- Covers the encoder at a motor's rear, to IP44.
- Datum: its rim on the gasket, shaft axis; depths run rearwards, up to 50 mm.
- Motor outline: 60 mm high, 62 mm wide, notched corners.
- Bracket: four 6.5 mm bosses at (±25.5, ±13.5) stop the cover at 5.85 mm. M3 × 40 screws with 6 mm washers enter them from behind, and must end 3.65 mm in front of the rim.
- The gasket is 1.6 mm wide, 1.5 mm thick before it is squeezed, and rings each boss.
- Screw heads 5.5 mm across, 1.85 mm deep, at (±15.5, ±25.5).
- Inside: a 46 mm board to 23.6 mm; near the axis, loose wires to 37.4 mm.
- Lead: 6.8 mm, leaving upwards at 30.9 mm. An 8.2 mm ferrule inside takes its pull.
- Lead outlet, welded on top: ring 11.2 × 9.4 mm, 0.8 mm high, round the lead; pegs 1.6 × 1.1 mm, 2 mm nearer the rim and 11.3 mm to each side.
- Up to 94 °C. The tool may have one slide. 30,000 a year.

A deep box with an outlet on one side suits injection moulding. PBT-GF30 stands the heat and welds to the outlet. The walls are mostly 2.2 mm thick and taper by 1.2°, so the part leaves its core.

Each cover screw runs in a column 9.7 mm across at the rim, as wide as the gasket's ring round its boss. The screws thus stay outside the sealed room. The column's foot is bored out to drop over the boss and land on it at 5.85 mm. The rear corners are stepped down to 34.85 mm, where a 40 mm screw under its 1.5 mm of washers ends at the right depth. The wall thins to 1.1 mm outside each boss, and to 0.6 mm where a step passes the room's corner. That spot is only 0.3 mm high and lies between thicker walls, so it still fills.

The flat end's inside lies at 35.15 mm, too shallow for the loose wires. A raised centre adds 3.5 mm there and brings the length to 40.85 mm.

The lead's hole narrows inwards from 7.2 to 7.1 mm, less than the ferrule. Hole, weld groove and two blind peg holes all point the same way, so one slide forms them.

The outlet is welded ultrasonically, in shear round its ring. A groove of the ring's own size would leave no overlap to melt, so the weld could not be relied on to seal. The groove's outer diameter is therefore 10.8 mm, which leaves 0.2 mm a side of the 11.2 mm ring to melt. A lead-in above it, 11.3 mm across and 0.3 mm deep, lets the ring drop in first, and the groove's inner wall, 9.3 mm across, clears the ring's bore by 0.05 mm a side. The groove is 1 mm deep, so 0.2 mm stays free under the ring to take the melt.

CAD program (CadQuery, mm):

```python
"""Encoder cover. Origin on the rim, on the shaft's axis; z points to the rear and y up.

LENGTH and the sizes whose names end in _AT count from the motor's front mounting face, 58.65 in front of the rim.
BOSS_D belongs to the bracket's bosses; BOSS_AT, BOSS_PLACE and the BOSS_PEG sizes belong to the lead outlet.
"""

import math
import cadquery as cq

SIZE = 60
HALF = SIZE / 2
TOP_EDGE = (19.3, HALF)  # where the flat top ends
NOTCH = (20.5, 22.1)  # bottom of the corner notch, which clears the 8.5 head of an M5 socket screw
SIDE_EDGE = (HALF, 16.6)  # where the crowned side begins
CROWN = 1
CROWN_R = (SIDE_EDGE[1] ** 2 + CROWN**2) / (2 * CROWN)
NOTCH_R, EDGE_R = 4.5, 1.5
DRAFT = 0.6
CORE_DRAFT = 3.5
TIES = [(sx * 15.5, sy * 25.5) for sx in (1, -1) for sy in (1, -1)]
BRACKET_AT = 54
PLATE_T = 3.5
SEAT_AT = 64.5
BOSS_D = 6.5
COVER_SCREWS = [(sx * 25.5, sy * 13.5) for sx in (1, -1) for sy in (1, -1)]
GASKET_GAP = 1.15
GASKET_W = 1.6
COLUMN_R, TIE_HEAD_ROOM = BOSS_D / 2 + GASKET_W, (6.3, 2.3)
COVER_AT = BRACKET_AT + PLATE_T + GASKET_GAP
RIM_L, RIM_STEP, COVER_DRAFT, COVER_WALL = 2.8, 0.4, 1.2, 2.2
COVER_END_AT, STEP_AT, STEP_CORNER = 96, 93.5, (22, 9.5)
LENGTH, DOME_D = 99.5, (44, 38)  # raised centre of the rear face
COVER_HOLE_D = 3.4
BOSS_PEG_Y, BOSS_PEG_D, BOSS_PEG_H = 11.3, 1.6, 1.1
BOSS_AT, ENCODER_LEAD_AT, ENCODER_LEAD_D = 87.5, 89.5, 6.8
BUSH_SEAT_D = 9.4
WELD_RING_D, WELD_RING_H = 11.2, 0.8
WELD_OVERLAP, WELD_PLAY = 0.2, 0.05  # a side: what melts outside the ring, and what lets it drop in
WELD_LEAD_IN, MELT_ROOM = 0.3, 0.2  # depths above the overlap and under the ring
ORIGIN, UP = cq.Vector(0, 0, 0), cq.Vector(0, 0, 1)
tan = lambda degrees: math.tan(math.radians(degrees))


def drafted(section, z0, z1, angle):
    """The solid from z0 to z1, narrowing on the way by angle. section(draft) is its face, moved in by draft."""
    ends = ((0, z0), ((z1 - z0) * tan(angle), z1))
    wires = [section(draft).outerWire().translate(cq.Vector(0, 0, z)) for draft, z in ends]
    return cq.Solid.makeLoft(wires, True)


def cone(d, z0, z1, angle, at=(0, 0)):
    """A round of diameter d at z0, narrowing toward z1 by angle."""
    h = abs(z1 - z0)
    return cq.Solid.makeCone(d / 2, d / 2 - h * tan(angle), h, cq.Vector(*at, z0), cq.Vector(0, 0, math.copysign(1, z1 - z0)))


def sharp_corners(inset):
    """The side, notch and top corners of one quarter before rounding, with all sides moved in by inset."""
    lines = []
    for (x0, y0), (x1, y1) in ((SIDE_EDGE, NOTCH), (NOTCH, TOP_EDGE)):
        length = math.hypot(x1 - x0, y1 - y0)
        nx, ny = (y1 - y0) / length, (x0 - x1) / length
        lines.append((nx, ny, nx * x0 + ny * y0 - inset))
    (a, b, c), (d, e, f) = lines
    det = a * e - b * d
    notch = ((c * e - b * f) / det, (a * f - c * d) / det)
    top = ((f - e * (HALF - inset)) / d, HALF - inset)
    middle = HALF + CROWN - CROWN_R
    k = c - a * middle
    h = math.sqrt((CROWN_R - inset) ** 2 - k**2)
    side = (middle + a * k + b * h, b * k - a * h)
    return side, notch, top


def outline(inset=0, draft=0):
    """The motor's cross-section: flat top and bottom, crowned sides, four notches."""
    total = inset + draft
    side, notch, top = sharp_corners(total)
    points = [cq.Vector(x, y, 0) for x, y in [side, notch, top] + [(-x, y) for x, y in (top, notch, side)]]
    middle = HALF + CROWN - CROWN_R
    angle = math.degrees(math.atan2(side[1], side[0] - middle))
    half = [cq.Edge.makeCircle(CROWN_R - total, cq.Vector(middle, 0, 0), UP, -angle, angle)]
    half += [cq.Edge.makeLine(p, q) for p, q in zip(points, points[1:])]
    face = cq.Face.makeFromWires(cq.Wire.assembleEdges(half + [e.rotate(ORIGIN, UP, 180) for e in half]))

    from_axis = lambda v: math.hypot(v.X, v.Y)
    face = face.fillet2D(NOTCH_R + total, sorted(face.Vertices(), key=from_axis)[:4])
    return face.fillet2D(max(EDGE_R - inset, 0.9) - draft, sorted(face.Vertices(), key=from_axis)[-8:])


COVER_END, COVER_STEP = COVER_END_AT - COVER_AT, STEP_AT - COVER_AT
cover_top = lambda at: HALF - RIM_STEP - (at - COVER_AT - RIM_L) * tan(COVER_DRAFT)
BOSS_PLACE = cq.Location(cq.Vector(0, cover_top(BOSS_AT), BOSS_AT - COVER_AT), cq.Vector(1, 0, 0), COVER_DRAFT) * cq.Location(
    cq.Plane((0, 0, 0), (0, 0, 1), (0, 1, 0))
)
LEAD_SPOT = (ENCODER_LEAD_AT - BOSS_AT, 0)


def corners(x, y, radius):
    """The four side corners, from x and y outward."""
    return cq.Sketch().rarray(2 * x + HALF, 2 * y + HALF, 2, 2).rect(HALF, HALF).reset().vertices().fillet(radius).reset()


def cover_inside(inset, draft=0):
    """What the wall and the four screw columns leave free. The columns stand on the gasket, so the screws lie outside the sealed room."""
    radius = COLUMN_R + draft
    right = [cq.Face.makeFromWires(cq.Wire.makeCircle(radius, cq.Vector(x, y, 0), UP)) for x, y in COVER_SCREWS if x > 0]
    left = [column.rotate(ORIGIN, UP, 180) for column in right]
    face = outline(inset, draft).cut(*right, *left).Faces()[0]
    ends = [v for v in face.Vertices() if any(math.dist((v.X, v.Y), at) < radius + 0.01 for at in COVER_SCREWS)]
    return face.fillet2D(1.2 - draft, ends)


def cover_room():
    ceiling = COVER_END - COVER_WALL
    room = cq.Workplane(obj=drafted(lambda draft: cover_inside(RIM_STEP + COVER_WALL, draft), 0, ceiling, COVER_DRAFT))
    for at in TIES:
        room = room.union(cone(TIE_HEAD_ROOM[0], 0, TIE_HEAD_ROOM[1], 2, at))
    for at in COVER_SCREWS:
        room = room.union(cone(BOSS_D + 0.4, 0, SEAT_AT - COVER_AT, 2, at))  # the bosses stop the gasket's squeeze at 23%
    return room.union(cq.Solid.makeCone(DOME_D[0] / 2 - 1, DOME_D[1] / 2 - 1, LENGTH - COVER_END_AT, cq.Vector(0, 0, ceiling), UP))


def weld_groove():
    """The groove for the ring by which the outlet is welded into the cover. Origin in the middle of the outlet's foot, x to the rear and z up"""
    floor = -WELD_RING_H - MELT_ROOM
    lead_in = cone(WELD_RING_D + 2 * WELD_PLAY + 2 * tan(2), 1, -WELD_LEAD_IN, 2, LEAD_SPOT)
    weld = cone(WELD_RING_D - 2 * WELD_OVERLAP, 0, floor, 2, LEAD_SPOT)
    return cq.Workplane(obj=lead_in).union(weld).cut(cone(BUSH_SEAT_D - 2 * WELD_PLAY, 0, floor, -2, LEAD_SPOT)).val()


def cover_ports():
    """The lead's hole, the groove for the outlet's ring, and blind holes for its pegs"""
    pegs = [cone(BOSS_PEG_D + 0.3, 1, -BOSS_PEG_H - 0.2, 2, (0, s * BOSS_PEG_Y)) for s in (1, -1)]
    lead = cone(ENCODER_LEAD_D + 0.5, 1, -COVER_WALL - 0.6, 2, LEAD_SPOT)
    return [shape.moved(BOSS_PLACE) for shape in (lead, weld_groove(), *pegs)]


def cover_screw_holes():
    seat = SEAT_AT - COVER_AT
    return [cone(COVER_HOLE_D, (seat + COVER_STEP) / 2, end, -DRAFT, at) for end in (seat, COVER_STEP) for at in COVER_SCREWS]


def cover_outside():
    step = (
        cq.Workplane("XY", origin=(0, 0, COVER_STEP))
        .placeSketch(corners(*STEP_CORNER, 3))
        .extrude(COVER_END + 1 - COVER_STEP, taper=-CORE_DRAFT)
    )
    return (
        cq.Workplane(obj=drafted(lambda draft: outline(0, draft), 0, RIM_L, DRAFT))
        .union(drafted(lambda draft: outline(RIM_STEP, draft), RIM_L, COVER_END, COVER_DRAFT))
        .faces(">Z")
        .edges()
        .fillet(0.4)
        .cut(step)
        .union(cq.Solid.makeCone(DOME_D[0] / 2, DOME_D[1] / 2, LENGTH - COVER_END_AT, cq.Vector(0, 0, COVER_END), UP))
    )


cover = cover_outside().cut(cover_room())
for hole in cover_ports() + cover_screw_holes():
    cover = cover.cut(hole)

result = cover
```
